Staff take this rear cover off a robot's base to service the charge socket and castors; 30 are built each year. From the robot's centre line, it meets the middle cover 145 mm behind and closes the base to 255 mm behind. M4 threads wait 50 mm above the floor, at 126.5 degrees round from the front on both sides and at 169 degrees on the left. Their button-head screws, with 7.6 mm heads, have washers 12 mm across and 1.6 mm thick. The charge socket has a 29 mm bezel, 20 mm to the left and 64 mm high; it stays on the robot and takes its plug with the cover on. A range sensor with a drop sensor above it looks out at 173 degrees on the right, about 55 mm high. A 15 mm high rubber safety edge runs along the foot of the cover, with two 3 mm leads at the middle. Visitors see the cover, so it is white.

The cover continues the base's curved surface, so it is sawn from the same 3 mm ABS forming as the cover in front of it. A 1 mm gap at the seam takes up the saw's width and lets the cover come off straight back.

- The socket stays on the robot, so the cover only needs a window: 32 mm, 1.5 mm clear of the bezel all round.
- Three 7 mm holes let the M4 screws float by 1.5 mm, since a formed shell is not exact. The 12 mm washers cover the holes wherever the screws sit; the heads alone would overlap the rims by only 0.3 mm when centred, and miss them on one side when not.
- A 28 mm window serves the range sensor and its drop sensor together.
- The safety edge is bonded along the lowest 15 mm, from 22 mm above the floor. Its leads pass a 9 mm hole behind it, out of sight.

All holes are drilled in a jig, and the cover is then painted.

CAD program (build123d, mm):

```python
"""Heel cover."""

import math
from bisect import bisect
from functools import cache
from itertools import accumulate
from build123d import *

AXLE_Y = -55
WALL = 3
TRUNK = [(225, 116, 98, 92, 3.2), (330, 115, 100, 92, 3.2), (405, 118, 102, 94, 3.1), (480, 127, 106, 97, 3.0), (552, 141, 111, 101, 2.9),
         (622, 157, 115, 104, 2.8), (690, 165, 116, 105, 2.8), (745, 163, 114, 105, 2.8), (800, 164, 113, 105, 2.9), (887, 172, 112, 105, 3.0),
         (948, 183, 113, 106, 3.1), (1008, 198, 117, 107, 3.1), (1058, 211, 120, 108, 3.1), (1106, 215, 120, 107, 3.1), (1150, 210, 115, 101, 3.1),
         (1178, 190, 100, 86, 3.0), (1194, 160, 78, 66, 2.8), (1204, 112, 48, 42, 2.5), (1209, 22, 10, 10, 2.2)]
DRAFT = 3
RUN_OUT = 14  # the skins run this far past their trim lines
ANKLE_Z = 248
SEAM_GAP = 0.18
SKIRT_Z, DECK_Z = 22, 100
BASE_PLAN = [(0, 434), (15, 441), (30, 436), (45, 388), (60, 333), (75, 302), (90, 284), (105, 262), (120, 262), (135, 272), (150, 271), (165, 260), (180, 255)]  # degrees from the front, radius
BASE_RISE = [(0, 0, 0), (0.025, 0.4, 0), (0.065, 0.72, 0), (0.15, 0.93, 0), (0.32, 1, 0), (0.6, 1, 0.04), (0.8, 1, 0.2), (0.93, 1, 0.55), (1, 1, 1)]  # way from skirt to ankle, share of the deck's height, flare
LOBE = (238, AXLE_Y, 92, 125, 95)  # wheel arch: x, y, half width, half length, height
INSTEP = (0, -150, 140, 210, 114)
HEEL = (0, 170, 85, 90, 28)
TOES = (150, -340, 105, 95, 30)  # over the front castors
HEEL_SEAM_Y, BASE_GAP = 145, 1
CHASSIS_Z = 35
CHASSIS_T = 4
FLOOR = CHASSIS_Z + CHASSIS_T
DRIVE_OUT = 209
POD_TURNS = (13, -13, 54, -54, -173)
POD_IN = 23
POD_WINDOW = 28
POD_WINDOW_Z = 20
EDGE_H = 15
EDGE_LEAD_TURN = 7
HEEL_LEAD_TURN = 179.5
HEEL_LEAD_HOLE = 9
COVER_TURNS = ((47.5, 44), (121, 126.5))  # at the toe seam and at the heel seam: the base cover's screw, then the loose cover's
COVER_SCREW_Z = 50
COVER_HOLE = 7
CHARGE_AT = (20, 64)
CHARGE_Y = 239
CHARGE_WINDOW = 32
HEEL_SCREW_TURN = 169


def fair(rows, knots=None):
    """A natural cubic spline through rows, as a function of the knots (the first column, if none are given)."""
    knots = knots or [r[0] for r in rows]
    h = [b - a for a, b in zip(knots, knots[1:])]
    columns = []
    for v in zip(*rows):
        up, m = [0], [0]
        for k in range(1, len(h)):
            pivot = 2 * (h[k - 1] + h[k]) - h[k - 1] * up[-1]
            m.append((6 * ((v[k + 1] - v[k]) / h[k] - (v[k] - v[k - 1]) / h[k - 1]) - h[k - 1] * m[-1]) / pivot)
            up.append(h[k] / pivot)
        m.append(0)
        for k in range(len(h) - 1, 0, -1):
            m[k] -= up[k] * m[k + 1]
        columns.append((v, m))

    def at(s):
        k = min(max(bisect(knots, s) - 1, 0), len(h) - 1)
        b = (s - knots[k]) / h[k]
        a = 1 - b
        return [a * v[k] + b * v[k + 1] + ((a ** 3 - a) * m[k] + (b ** 3 - b) * m[k + 1]) * h[k] ** 2 / 6 for v, m in columns]
    return at


def spaced(rows, step, sizes=3):
    """Rows at even steps along the fair curve through the given ones."""
    knots = [0, *accumulate(math.dist(a[:sizes], b[:sizes]) for a, b in zip(rows, rows[1:]))]
    curve, count = fair(rows, knots), round(knots[-1] / step)
    return [curve(knots[-1] * k / count) for k in range(count + 1)]


def fade(distance, width):
    """1 up to a distance of 0, easing to 0 over the width."""
    t = min(max(distance / width, 0), 1)
    return 1 - t * t * (3 - 2 * t)


def mound(u, v, power=1.0):
    return math.exp(-(u * u + v * v) ** power)


def inset(rings, depth, closed):
    """The rings, moved into the body square to its surface. They rise, and run anticlockwise."""
    moved, count = [], len(rings[0])
    for j, ring in enumerate(rings):
        below, above = rings[max(j - 1, 0)], rings[min(j + 1, len(rings) - 1)]
        beside = [((i - 1) % count, (i + 1) % count) if closed else (max(i - 1, 0), min(i + 1, count - 1)) for i in range(count)]
        moved.append([p - (ring[b] - ring[a]).cross(above[i] - below[i]).normalized() * depth for i, (p, (a, b)) in enumerate(zip(ring, beside))])
    return moved


def lofted(rings, depth=0.0, closed=True, ends=None):
    """A solid through rings of points, or that far under them. ends: the heights at which its first and last ring lie level."""
    rings = inset(rings, depth, closed) if depth else list(rings)
    for k, z in zip((0, -1), ends or ()):
        rings[k] = [Vector(p.X, p.Y, z) for p in rings[k]]
    wires = []
    for ring in rings:
        curve = Edge.make_spline(ring, periodic=closed, parameters=list(range(len(ring) + closed)))
        wires.append(Wire([curve] if closed else [curve, Edge.make_line(ring[-1], ring[0])]))
    return Solid.make_loft(wires)


def legs_relief(x, z, y):
    """The groove between the legs and the two folds of the groin."""
    across, fold = math.hypot(x, 4) - 4, 636 + 0.2 * math.hypot(x, 8) + x * x / 520
    open_by = fade(430 - z, 150)
    y -= 14 * open_by * fade(z - 625, 35) * max(1 - across / (16 + 26 * fade(600 - z, 330)), 0) ** 1.6
    y -= 7 * mound(0, (z - fold) / (13 if z > fold else 24)) * fade(abs(x) - 105, 60) * (1 - 0.7 * mound(x / 18, 0))
    return y


def calves_relief(x, z, y):
    return y - 9 * mound(x / 18, 0) * fade(abs(z - 470) - 70, 110)


def trunk_quarter(row, side, relief, count):
    """Points from the middle of the front (side -1) or the back (1) to the side seam."""
    z, half, front, back, n = row
    deep, lean = front if side < 0 else back, math.tan(math.radians(DRAFT))
    face = 150 * half / (half ** 8 + 178 ** 8) ** (1 / 8) / (half - lean * deep)
    start = math.asin(face ** (n / 2))
    shares = [face * k / count for k in range(count)]
    pairs = [(u, (1 - u ** n) ** (1 / n)) for u in shares]
    top = math.cos(start) ** (2 / n)
    pairs += [((1 - v ** n) ** (1 / n), v) for v in (top * (1 - (k / 10) ** 1.3) for k in range(11))]
    spots = [((half - lean * deep * v) * u, deep * v, v) for u, v in pairs]
    return [(x, side * (y + (relief(x, z, y) - y) * fade(0.5 - v, 0.5) * fade(z - 1176, 18))) for x, y, v in spots]


def trunk_ring(z, count=16):
    row = fair(spaced(TRUNK, 10))(z)
    half = trunk_quarter(row, -1, legs_relief, count) + trunk_quarter(row, 1, calves_relief, count)[-2::-1]
    return [Vector(x, y, z) for x, y in [(-x, y) for x, y in half[:0:-1]] + half[:-1]]


def deck_height(x, y):
    swells = [high * mound((abs(x) - cx) / wide, (y - cy) / long, 1.6) for cx, cy, wide, long, high in (LOBE, INSTEP, HEEL, TOES)]
    return DECK_Z + sum(s ** 3 for s in swells) ** (1 / 3)


def skirt_radius(degrees):
    return fair([(-a, r) for a, r in BASE_PLAN[3:0:-1]] + BASE_PLAN + [(360 - a, r) for a, r in BASE_PLAN[-2:-5:-1]])(abs(degrees))[1]


@cache
def ankle_radius():
    ring = trunk_ring(ANKLE_Z)
    return fair([(math.degrees(math.atan2(p.X, -p.Y)), math.hypot(p.X, p.Y)) for p in ring[1:]] + [(180, ring[0].Y)])


def base_line(turn):
    """From the skirt over wheel arch or instep up to the ankle, run out at both ends."""
    outer, inner, way = skirt_radius(turn), ankle_radius()(abs(turn))[1], Vector(math.sin(math.radians(turn)), -math.cos(math.radians(turn)))
    line = []
    for share, rise, flare in spaced([(3 * a, b, c) for a, b, c in BASE_RISE], 0.11):
        p = way * (outer + (inner - outer) * share / 3)
        z = SKIRT_Z + rise * (deck_height(p.X, p.Y) - SKIRT_Z)
        line.append(p + Vector(0, 0, z + flare * (ANKLE_Z - z)))
    lean = (line[-1] - line[-2]) / (line[-1].Z - line[-2].Z)
    return [line[0] + way - Vector(0, 0, RUN_OUT), *line, line[-1] + lean * 4, line[-1] + lean * 8]


@cache
def base_skin(depth=0.0):
    lines = [base_line(turn) for turn in range(-180, 180, 4)]
    return lofted([list(ring) for ring in zip(*lines)], depth, ends=(SKIRT_Z - RUN_OUT - depth / 3, ANKLE_Z + 8 - depth / 2))


def on_base(turn, z=None, y=None):
    """On the base's skin, at a height of the skirt or at a y of the instep, with Z pointing out of it."""
    def point(turn, further):
        line = [tuple(p) for p in base_line(turn)[1:9 if z else -8]]
        return Vector(fair(line, [p[2 if z else 1] for p in line])((z or y) + further))
    along = point(turn + 0.5, 0) - point(turn - 0.5, 0)
    return Plane(point(turn, 0), along, along.cross(point(turn, 2) - point(turn, -2))).location


BELOW = (Align.CENTER, Align.CENTER, Align.MAX)
CUT, KEEP = Mode.SUBTRACT, Mode.INTERSECT


def upright(y):
    """The plane at y that looks forward."""
    return Plane.XZ.offset(-y)


def holes(plane, spots, d, depth):
    with Locations(*[plane.location * Pos(*spot) for spot in spots]):
        Cylinder(d / 2, depth, align=BELOW, mode=CUT)


def block(x0, x1, y0, y1, z0, z1, mode=Mode.ADD):
    with Locations(((x0 + x1) / 2, (y0 + y1) / 2, (z0 + z1) / 2)):
        Box(abs(x1 - x0), abs(y1 - y0), abs(z1 - z0), mode=mode)


def drive_side(place):
    """0 for a place at the skirt on the left drive plate, 1 on the right one, None on the chassis."""
    x, y, _ = place.position
    return int(x < 0) if abs(x) > DRIVE_OUT and y < AXLE_Y else None


def standing(place):
    return Pos(0, 0, FLOOR if drive_side(place) is None else CHASSIS_Z) * place


def at_skirt(turn, inward):
    """On the chassis or a drive plate, so far inside the skirt, with X pointing outward."""
    return standing(Rot(0, 0, turn - 90) * Pos(round(skirt_radius(turn)) - inward, 0))


def seat_holes(seats, d, top, bottom):
    """A hole along the Z of each seat."""
    with Locations(*[seat * Pos(0, 0, top) for seat in seats]):
        Cylinder(d / 2, top - bottom, align=BELOW, mode=CUT)


PODS = [at_skirt(turn, POD_IN) for turn in POD_TURNS]
POD_WINDOWS = [pod * Pos(0, 0, POD_WINDOW_Z) * Rot(0, 90, 0) for pod in PODS]
FIXED_SEATS, LOOSE_SEATS = ([on_base(side * turns[k], COVER_SCREW_Z) for turns in COVER_TURNS for side in (1, -1)] for k in (0, 1))
HEEL_SEAT = on_base(HEEL_SCREW_TURN, COVER_SCREW_Z)
HEEL_SEATS = LOOSE_SEATS[2:] + [HEEL_SEAT]
EDGE_LEAD, HEEL_LEAD = (on_base(turn, SKIRT_Z + EDGE_H / 2) for turn in (EDGE_LEAD_TURN, HEEL_LEAD_TURN))


def base_shell(front, rear):
    with BuildPart() as shell:
        add(base_skin())
        block(-400, 400, front, rear, SKIRT_Z, ANKLE_Z - SEAM_GAP / 2, KEEP)
        add(base_skin(WALL), mode=CUT)
    return shell.part


with BuildPart() as cover:
    add(base_shell(HEEL_SEAM_Y + BASE_GAP, 400))
    seat_holes(HEEL_SEATS, COVER_HOLE, 2, -WALL - 2)
    seat_holes(POD_WINDOWS[4:], POD_WINDOW, 40, -5)
    holes(upright(CHARGE_Y - 5), [CHARGE_AT], CHARGE_WINDOW, 30)
    seat_holes([HEEL_LEAD], HEEL_LEAD_HOLE, 2, -WALL - 2)

result = cover.part
```
